- Front shell of a two-pole surge protector; takes two plug-in cartridges and covers terminals and signal parts.
- Datum: centre of the foot's rear face, z forwards, y across the rail.
- Foot: 36×90 at z 13, lip 33.9×87.7 to z 15.5; four barbs at y ±9.5, z 17.25, reaching x ±15.9.
- Cartridges 17.6×45 at x ±8.9 land on z 21. From each centre: blades 7×1, 10 long, at x −2, y ±18; key 4.5×1.4 at x −0.75, y −11.3 (left) or −8; sleeve slits 1.5 wide, 16 high, at x ±4.75; signal plunger 4.2×2.2 at x −2.3, y 10.
- Cages 13.6×10 at (−8.9, 34.5) and (8.9, ±34.5); screw heads 9 across, tops at z 44.5; wires enter from z 19.3.
- Sockets under the blades: lips to z 18.9, loops at y ±21.6 to z 17.9; board screws at x −1.3, y −4.5 and 8.5, z 10.4.
- Bars 2 thick at y ±26.5: tongues 9 wide run into the cages, tops at z 28.5; the −y bar crosses between the poles at z 18 to 23.6.
- Signal header 12.8 wide at x −9.5, in a notch at the foot's −y end, top at z 9.2; the board on it ends at y −42.85. Switch levers 3 wide at x −11.8 and 6 rise to z 20 at y 10.4.
- Panel cover above z 49.5. 100 N on a cartridge; IP20. 100,000 yearly.

The shell insulates live metal and has many small guides, so it is moulded in flame-retardant PA6 V0. It parts at the z 13 seam, and everything inside loads from there.

The bay is open at both flanks and 45.3 mm long at its floor, 0.15 mm clear at each end of a cartridge. Ribs 1.3 mm wide run in the sleeves' slits. They stand 15.5 mm high, so they guide the sleeve before the 10 mm blades reach the floor. The blade slots are 7.5 × 2 mm, too narrow for a finger, and shrouds 4 mm high lengthen the surface path from each blade's −x edge, which in the left cartridge faces the open flank.

The screw wells are 8 mm across, so the 9 mm heads stay captive, 5 mm below the shoulder. Funnels lead the wires in, which needs a slide at each end of the mould. Partitions separate the terminals, and ribs guide the cages. Under the bay floor, forks hold the sockets down when a cartridge is pulled. Four ledges take the foot's barbs, with openings above them so that the mould needs no lifters there.

The model, in CadQuery:

```python
"""Housing."""

from math import copysign, radians, tan
import cadquery as cq

DRAFT = 0.5
SLOPE = tan(radians(DRAFT))
SNUG, PLAY, SLACK = 0.1, 0.15, 0.25  # clearance a side: where a cartridge is located, at moulded pieces, at stamped pieces
LENGTH, WIDTH, POLE = 90, 36, 17.8
POLES = (-POLE / 2, POLE / 2)  # varistor, gas tube
SEAM_Z, BAY_Z, SHOULDER_Z = 13, 21, 49.5
BAY = 45.3
BEVEL = 2.8
EDGE_R = 0.6
WALL, END_WALL, FLOOR, RIB = 1.8, 2, 1.3, 1.2
LIP, LIP_H = 0.9, 2.5  # lap joint at the seam
SNAP_Y = 9.5
SNAP_W = 5
SNAP_X = 15.2
SNAP_Z = 17.1
INNER_X, INNER_Y = WIDTH / 2 - WALL, LENGTH / 2 - END_WALL
CEILING_Z = SHOULDER_Z - END_WALL
BARRIER_Y = (12.4, 13.4)
KEEPER_Y = 21.6
SHROUD_X, SHROUD_W, SHROUD_H = (-7, -3.5), 4.4, 4  # round each blade's outer edge: 6.3 of creepage to the flank
RAIL_Z = 5.5
DECK_Z = RAIL_Z + RIB
TERMINAL_Y, ACCESS_D = 34.5, 8
TERMINALS = {"N": (POLES[1], -1), "L": (POLES[0], 1), "PE": (POLES[1], 1)}  # x, and which end
MOUTH_W, MOUTH_H, MOUTH_Z, FUNNEL = 8, 9.5, 19.3, 1.3
CAGE_W = 13.6
CAGE_L = 10
CAGE_T = 2
CAGE_Z = 19
CAGE_OPEN = 7.5
GUIDE_T, GUIDE_Y = 1.4, 3.5  # ribs that guide a cage
SCREW_L = 13.2
HEAD_H = 2.8
BAR_T = 2
BAR_W = 7
BRIDGE_Z = (18, 23.6)
TONGUE_W = 9
TONGUE_Z = CAGE_Z + CAGE_OPEN + BAR_T
WELL_Z = TONGUE_Z + SCREW_L + HEAD_H + SLACK  # IP20: the head lies 5 down its well, and a test finger enters 3.8
BLADE_X = -2
BLADE_Y = 18
BLADE_T = 1
BLADE_SLOT = (BAR_W + 2 * SLACK, BLADE_T + 4 * SLACK)
SOCKET_T = 0.8
SOCKET_R = 1.6
SOCKET_H = 8.8
SOCKET_TOP = DECK_Z + SOCKET_H + SOCKET_R + SOCKET_T
PLUG_X = -9.5
HEADER_W = 12.8
HEADER_H = 7.2
HEADER_Z = 2
BOARD_Z, BOARD_T = HEADER_Z + HEADER_H, 1.2
BOARD_TOP = BOARD_Z + BOARD_T
PLUNGER_X = 0.8
PLUNGER_Y = 10
PLUNGER_W = 2.2
PLUNGER_ENDS = (-5.2, -1)
SWITCH_X = -2.9
SWITCH_Y = 0
ARM = (3, 16, 0.3)
ARM_Y = -5.4
BOARD_SCREWS = [(-1.3, -4.5), (-1.3, 8.5)]
PLUNGERS = [(x + PLUNGER_X, PLUNGER_Y) for x in POLES]
SWITCHES = [(x + SWITCH_X, SWITCH_Y) for x in POLES]
FLAP_W = 8
FLAP_H = 16
SLIT = 1.5
SKIN = 1.2
KEY_YS = (-11.3, -8)
KEY_T = 1.4
KEY_W = 4.5


def level(z):
    """A horizontal workplane at height z."""
    return cq.Workplane("XY", origin=(0, 0, z))


def span(u0, u1, v0, v1, root, tip):
    """A block between limits, with mould draft from its root height to its tip."""
    return (
        level(root)
        .center((u0 + u1) / 2, (v0 + v1) / 2)
        .rect(abs(u1 - u0), abs(v1 - v0))
        .extrude(tip - root, taper=DRAFT)
    )


def rounded(width, length):
    return cq.Sketch().rect(width, length).vertices().fillet(EDGE_R)


def housing_hollow():
    hollow = (
        level(SEAM_Z)
        .placeSketch(rounded(2 * INNER_X, 2 * INNER_Y))
        .extrude(CEILING_Z - SEAM_Z, taper=DRAFT)
    )
    over_bay = BAY / 2 + WALL + 0.15
    hollow = hollow.cut(span(-WIDTH, WIDTH, -over_bay, over_bay, CEILING_Z, BAY_Z - FLOOR))
    hollow = hollow.cut(
        cq.Workplane("YZ")
        .pushPoints([(-INNER_Y, CEILING_Z), (INNER_Y, CEILING_Z)])
        .polygon(4, 2 * END_WALL)
        .extrude(WIDTH, both=True)
    )
    # rebate for the foot's lip
    hollow = hollow.union(
        level(SEAM_Z)
        .placeSketch(rounded(WIDTH - 2 * LIP, LENGTH - 2 * LIP))
        .extrude(LIP_H + 0.1)
    )
    # room over the switches' levers
    return hollow.union(
        level(BAY_Z - FLOOR)
        .pushPoints([(x, y + ARM_Y + 0.8 * ARM[1]) for x, y in SWITCHES])
        .box(ARM[0] + 4 * SLACK, ARM[1] / 2, 3 * PLAY, centered=(True, True, False))
    )


def snap_windows():
    """Openings in the bay floor over the four snap ledges."""
    return (
        level(BAY_Z)
        .rarray(SNAP_X + INNER_X + 0.1, 2 * SNAP_Y, 2, 2)
        .rect(INNER_X + 0.1 - SNAP_X, SNAP_W + 1)
        .extrude(SNAP_Z - BAY_Z, taper=DRAFT)
    )


def screw_wells():
    return (
        level(SHOULDER_Z)
        .pushPoints([(x, end * TERMINAL_Y) for x, end in TERMINALS.values()])
        .circle(ACCESS_D / 2)
        .extrude(WELL_Z - SHOULDER_Z, taper=DRAFT)
    )


def wire_funnel(x, end):
    return (
        cq.Workplane("XZ", origin=(x, end * LENGTH / 2, MOUTH_Z + MOUTH_H / 2))
        .rect(MOUTH_W + 2 * FUNNEL, MOUTH_H + 2 * FUNNEL)
        .workplane(offset=end * (LENGTH / 2 - INNER_Y + 0.2))
        .rect(MOUTH_W, MOUTH_H)
        .loft()
    )


housing = (
    level(SEAM_Z)
    .rect(WIDTH, LENGTH)
    .extrude(SHOULDER_Z - SEAM_Z, taper=DRAFT)
    .edges("|X and >Z")
    .chamfer(BEVEL)
    .edges("not <Z")
    .fillet(EDGE_R)
)
bay_top = BAY / 2 + SLOPE * (SHOULDER_Z - BAY_Z)
housing = housing.cut(span(-WIDTH, WIDTH, -bay_top, bay_top, SHOULDER_Z, BAY_Z))
housing = housing.cut(housing_hollow())

# Partitions between the poles, cage guides, bar keepers and collars over the screws
side, front, back = CAGE_W / 2 + PLAY, TERMINAL_Y + CAGE_L / 2 + SLACK, TERMINAL_Y - CAGE_L / 2 - SLACK
bay_wall = BAY / 2 + 1
lap_z = SEAM_Z + LIP_H + PLAY
housing = (
    housing
    .union(span(-WALL / 2, WALL / 2, bay_wall, INNER_Y + 0.5, CEILING_Z, lap_z))
    .union(span(-WALL / 2, WALL / 2, WALL - back, -INNER_Y - 0.5, CEILING_Z, lap_z))
    .union(span(-WALL / 2, WALL / 2, -bay_wall, -back, CEILING_Z, BRIDGE_Z[1] + SLACK))
)
for x, end in TERMINALS.values():
    guide_z = MOUTH_Z - CAGE_T
    for s in (-1, 1):
        jamb, root = x + s * (MOUTH_W / 2 + SLACK), x + s * (POLE / 2 - (1 if s * x > 0 else 0.1))
        housing = housing.union(
            span(jamb, jamb + s * GUIDE_T, end * front, end * (INNER_Y + 0.5), CEILING_Z, guide_z)
        ).union(
            span(x + s * (TONGUE_W / 2 + SNUG), root, end * back, end * (back - WALL), CEILING_Z, guide_z)
        )
    for y in (TERMINAL_Y - GUIDE_Y, TERMINAL_Y + GUIDE_Y):
        housing = housing.union(
            span(0, x - copysign(side, x), end * y - GUIDE_T / 2, end * y + GUIDE_T / 2, CEILING_Z, guide_z)
        )
    housing = housing.union(
        span(x - GUIDE_T / 2, x + GUIDE_T / 2, end * bay_wall, end * back, CEILING_Z, TONGUE_Z + SLACK)
    )
    housing = housing.union(
        level(CEILING_Z)
        .center(x, end * TERMINAL_Y)
        .circle(ACCESS_D / 2 + GUIDE_T)
        .extrude(WELL_Z - CEILING_Z, taper=DRAFT)
    )
housing = housing.cut(screw_wells())
for x, end in TERMINALS.values():
    housing = housing.cut(wire_funnel(x, end))

# In the bay: pointed guide ribs for the sleeves, shrouds for the blades
housing = housing.union(
    level(BAY_Z)
    .pushPoints([
        (x + s * (FLAP_W + SLIT) / 2, y)
        for x in POLES for s in (-1, 1) for y in (-BAY / 2, BAY / 2)
    ])
    .rect(SLIT - 2 * SNUG, 2 * SKIN)
    .extrude(FLAP_H - 0.5, taper=DRAFT)
    .edges("|Y and >Z")
    .chamfer(0.3)
)
shroud = span(*SHROUD_X, -SHROUD_W / 2, SHROUD_W / 2, BAY_Z, BAY_Z + SHROUD_H).cut(
    level(BAY_Z + SHROUD_H)
    .center(BLADE_X, 0)
    .rect(BLADE_SLOT[0] + 2 * SLOPE * SHROUD_H, BLADE_SLOT[1] + 2 * SLOPE * SHROUD_H)
    .extrude(-SHROUD_H, taper=DRAFT)
)
for x in POLES:
    for y in (-BLADE_Y, BLADE_Y):
        housing = housing.union(shroud.translate((x, y, 0)))

# Under the bay: forks that locate the sockets and hold them down, and a barrier that laps the foot's cells
forks = [(x + BLADE_X, y) for x in POLES for y in (-KEEPER_Y, KEEPER_Y)]
housing = housing.union(
    level(BAY_Z - FLOOR)
    .pushPoints(forks)
    .rect(BLADE_SLOT[0] + WALL, RIB)
    .extrude(SOCKET_TOP + SNUG - BAY_Z + FLOOR, taper=DRAFT)
)
housing = housing.union(
    level(BAY_Z - FLOOR)
    .pushPoints([(x + s * (BLADE_SLOT[0] + WALL) / 2, y) for x, y in forks for s in (-1, 1)])
    .rect(WALL, RIB)
    .extrude(lap_z - BAY_Z + FLOOR, taper=DRAFT)
)
housing = housing.union(span(-INNER_X - 0.1, INNER_X + 0.1, *BARRIER_Y, BAY_Z - FLOOR, lap_z))
housing = housing.union(span(PLAY - INNER_X, INNER_X - PLAY, *BARRIER_Y, BAY_Z - FLOOR, SEAM_Z))

# A tongue shuts the header's notch, holds the header down and takes the board's pull
housing = housing.union(
    span(PLUG_X - HEADER_W / 2, PLUG_X + HEADER_W / 2, 0.5 - LENGTH / 2, -INNER_Y, lap_z, BOARD_Z + PLAY)
)

# Bay floor: slots for blades and coding keys, plunger guides, board bosses, snap ledges
housing = housing.cut(
    level(BAY_Z)
    .pushPoints([(x + BLADE_X, y) for x in POLES for y in (-BLADE_Y, BLADE_Y)])
    .rect(*BLADE_SLOT)
    .extrude(-FLOOR)
)
housing = housing.cut(
    level(BAY_Z)
    .pushPoints([(x + BLADE_X + (BAR_W - KEY_W) / 2, key_y) for x, key_y in zip(POLES, KEY_YS)])
    .rect(KEY_W + 4 * SLACK, KEY_T + 4 * SLACK)
    .extrude(-FLOOR)
)
housing = housing.cut(
    level(BAY_Z)
    .pushPoints([(x + sum(PLUNGER_ENDS) / 2, y) for x, y in PLUNGERS])
    .rect(PLUNGER_ENDS[1] - PLUNGER_ENDS[0] + 2 * PLAY, PLUNGER_W + 2 * PLAY)
    .extrude(-FLOOR)
)
housing = housing.union(
    level(BAY_Z - FLOOR)
    .pushPoints(BOARD_SCREWS)
    .circle(2.4)
    .extrude(BOARD_TOP - BAY_Z + FLOOR, taper=DRAFT)
)
housing = housing.cut(
    level(BOARD_TOP)
    .pushPoints(BOARD_SCREWS)
    .circle(0.9)
    .extrude(BAY_Z - FLOOR - BOARD_TOP, taper=DRAFT)
)
housing = housing.union(
    level(SNAP_Z)
    .rarray(2 * (SNAP_X + PLAY) + RIB, 2 * SNAP_Y, 2, 2)
    .rect(RIB, SNAP_W + 0.9)
    .extrude(SEAM_Z + LIP_H + 0.1 - SNAP_Z)
)
housing = housing.cut(snap_windows())

result = housing
```
